One disposable tip comes with each 1 to 10 µL pipette, 40,000 a year, and is the only piece that touches the sample. It is 52.5 mm long and follows the universal 200 µL pattern: measured down from its top, the bore is 5.2 mm at the mouth and narrows by 0.07 mm per mm for 10 mm, to grip a cone that is 4.75 mm across at 7 mm; the collar is 7 mm across; below the seat the pipette's nose hangs inside down to 21 mm, where it is 2.8 mm across. It is picked up from a rack with 5.8 mm holes by pressing the pipette in with up to 20 N, holds with about 15 N, and is pushed off by a sleeve of 5.7 mm bore that lands on its top; it must survive steam at 121 °C.

Medical PP suits a piece that is used once: it is clean, cheap to mould, survives 121 °C, and water hardly clings to it. It is injection moulded in an unsplit cavity on a polished core, with the gate at the collar, away from the sample.

At 7 mm down the bore is 5.2 − 0.49 = 4.71 mm, 0.04 mm less than the cone. To stretch it that far would stress the PP to 1300 × 0.04 / 4.71 = 11 MPa. Over the 5.4 mm² of wall section along the cone that presses with 2π × 11 × 5.4 = 370 N, and with a friction of 0.2 and the taper's 0.035 it would take 370 × 0.235 = 87 N. At 20 N the tip therefore stops about 0.4 mm short, stretched by some 0.01 mm. It still presses on the cone with 20 / 0.235 = 85 N all round, about 0.8 MPa, and seals. Below, the bore narrows in steps of slope to a 0.5 mm orifice and clears the nose's end by over 0.4 mm a side. Ten microlitres stand about 8.5 mm high, some 23 mm short of the nose, which stays dry.

The wall is 0.3 mm at the orifice and nearly 0.5 mm by the seat. The collar is thicker, 0.9 mm at the top, and gives the sleeve over 0.5 mm a side to push on.

Six ribs start 15.5 mm below the top. Their feet span 6.4 mm and stand on the 5.8 mm rack hole, while the 5.1 mm body drops through.

CAD program (build123d, mm):

```python
"""Tip. Its orifice is at z = 0; its top, from which the brief measures down, is at z = TIP_LENGTH."""

from build123d import *

TIP_LENGTH = 52.5
TIP_MOUTH_D = 5.2
SEAT_TAPER = 0.07
SEAT_LENGTH = 10


def turned(*corners):
    """A solid of revolution about z through corners (r, z) or (r, z, fillet)."""
    with BuildPart() as solid:
        with BuildSketch(Plane.XZ) as profile:
            Polygon(*[c[:2] for c in corners], align=None)
            for r, z, radius in (c for c in corners if len(c) == 3):
                fillet(profile.vertices().sort_by_distance((r, z, 0))[0], radius)
        revolve(axis=Axis.Z)
    return solid.part


mouth, collar, skirt = TIP_MOUTH_D / 2, TIP_LENGTH - 5, TIP_LENGTH - 15.5
with BuildPart() as tip:
    add(turned((0.25, 0), (0.55, 0), (1.15, 7), (1.85, 20), (2.55, skirt), (2.9, collar), (3.3, collar), (3.35, collar + 3), (3.5, collar + 3), (3.5, TIP_LENGTH),
               (mouth, TIP_LENGTH), (mouth - SEAT_TAPER * SEAT_LENGTH / 2, TIP_LENGTH - SEAT_LENGTH), (2.1, skirt), (1.45, 20), (0.8, 7)))
    with BuildSketch(Plane.XZ, mode=Mode.PRIVATE) as rib:  # the ribs' feet stand on the standard 5.8 rack hole
        Polygon((2.4, skirt), (3.18, skirt), (3.28, collar), (2.7, collar), align=None)
    one = extrude(Plane.XZ * rib.sketch_local, 0.25, both=True, mode=Mode.PRIVATE)
    with PolarLocations(0, 6):
        add(one)

result = tip.part
```
